A rotary table's holding brake squeezes a pack of discs. This part carries the friction facings that turn with the table.

- Facings: flat rings 166 x 190 mm, bonded on both sides.
- Held by six pairs of M6 studs in the turning gear. Each pair stands 16 mm apart, square to the radius, at radius 110 mm; the first is at 15 degrees, the rest every 60.
- The facings must move up to 1.9 mm along the axis while the studs stay put, and must have no play around it.
- Torque: four discs share 800 Nm, so 200 Nm each, in either direction. This is a rare emergency hold.
- Room: a 204 mm bore, with a pocket at each stud pair 32 mm wide and out to radius 118.
- Dry, inside a sealed housing. Needed: 800 a year.

Axial movement without play around the axis rules out splines. The disc is its own spring: 0.5 mm hardened strip, clamped at the studs and flexing between them. Laser cutting makes the whole shape in one flat piece, with no heat treatment afterwards to warp it.

Six slits, 1 mm wide at radius 96, each span 52 degrees behind an ear. They leave straps 4 mm wide between the slit and the 201 mm rim. Torque runs from the friction ring through the bridges between slits, along the straps and into the ears.

Each slit ends in a 4 mm hole, set inward so that the strap keeps its full width. The ears' necks are rounded R3. Each ear is 29 x 13 mm with two 6.2 mm holes, so it cannot pivot on one stud.

I expect stress near 1,000 MPa at 200 Nm, and more as the facings wear. That suits a rare hold, not a daily one, and is to be tested.

CAD program (OpenSCAD, mm):

```openscad
// Rotor disc. Clamped to the gear by its ears; the straps give along the axis and have no play round it.

$fn = 96;
RIM_FN = 360;  // facets of the large circles

DISC_T = 0.5;
LINING_ID = 166;
ROTOR_OD = 201;
STRAPS = 6;
STRAP_ARC = 52;
STRAP_CUT = 1;
// a row of slits leaves tangential straps; a hole ends each slit, and each ear's neck is rounded
ROTOR_CUT_R = 96;
ROTOR_STOP_HOLE = 4;
EAR_ROUND = 3;
// each ear of a rotor disc goes over two studs, so far apart
EAR_R = 110;
EAR_W = 13;
EAR_SPAN = 16;
EAR_TURN = 15;
EAR_HOLE_D = 6.2;

function polar(radius, angle) = radius * [cos(angle), sin(angle)];

module at_ears() {
    for (k = [0 : STRAPS - 1])
        rotate(EAR_TURN + 360 * k / STRAPS) children();
}

module at_studs() {
    for (side = [-1, 1])
        translate([EAR_R, side * EAR_SPAN / 2]) children();
}

// The web from a rotor's rim to its ear on +x, between two arcs that run into both without a corner.
module ear_neck() {
    stud = [EAR_R, EAR_SPAN / 2];
    to_rim = ROTOR_OD / 2 + EAR_ROUND;
    to_ear = EAR_W / 2 + EAR_ROUND;
    angle = atan2(stud.y, stud.x)
        + acos((pow(to_rim, 2) + stud * stud - pow(to_ear, 2)) / (2 * to_rim * norm(stud)));
    difference() {
        polygon([
            stud, polar(to_rim, angle), polar(ROTOR_CUT_R, angle),
            polar(ROTOR_CUT_R, -angle), polar(to_rim, -angle), [stud.x, -stud.y]
        ]);
        for (a = [-angle, angle])
            translate(polar(to_rim, a)) circle(EAR_ROUND);
    }
}

module ear() {
    hull() at_studs() circle(d = EAR_W);
}

// A slit across +x, with a stop hole at each end, flush with its outer side.
module slit() {
    half = STRAP_ARC / 2;
    steps = STRAP_ARC;
    polygon(concat(
        [for (i = [0 : steps]) polar(ROTOR_CUT_R + STRAP_CUT / 2, -half + STRAP_ARC * i / steps)],
        [for (i = [0 : steps]) polar(ROTOR_CUT_R - STRAP_CUT / 2, half - STRAP_ARC * i / steps)]
    ));
    for (a = [-half, half])
        rotate(a)
            translate([ROTOR_CUT_R + STRAP_CUT / 2 - ROTOR_STOP_HOLE / 2, 0])
                circle(d = ROTOR_STOP_HOLE);
}

linear_extrude(DISC_T)
    difference() {
        union() {
            circle(d = ROTOR_OD, $fn = RIM_FN);
            at_ears() {
                ear_neck();
                ear();
            }
        }
        circle(d = LINING_ID, $fn = RIM_FN);
        at_ears() {
            at_studs() circle(d = EAR_HOLE_D);
            slit();
        }
    }
```
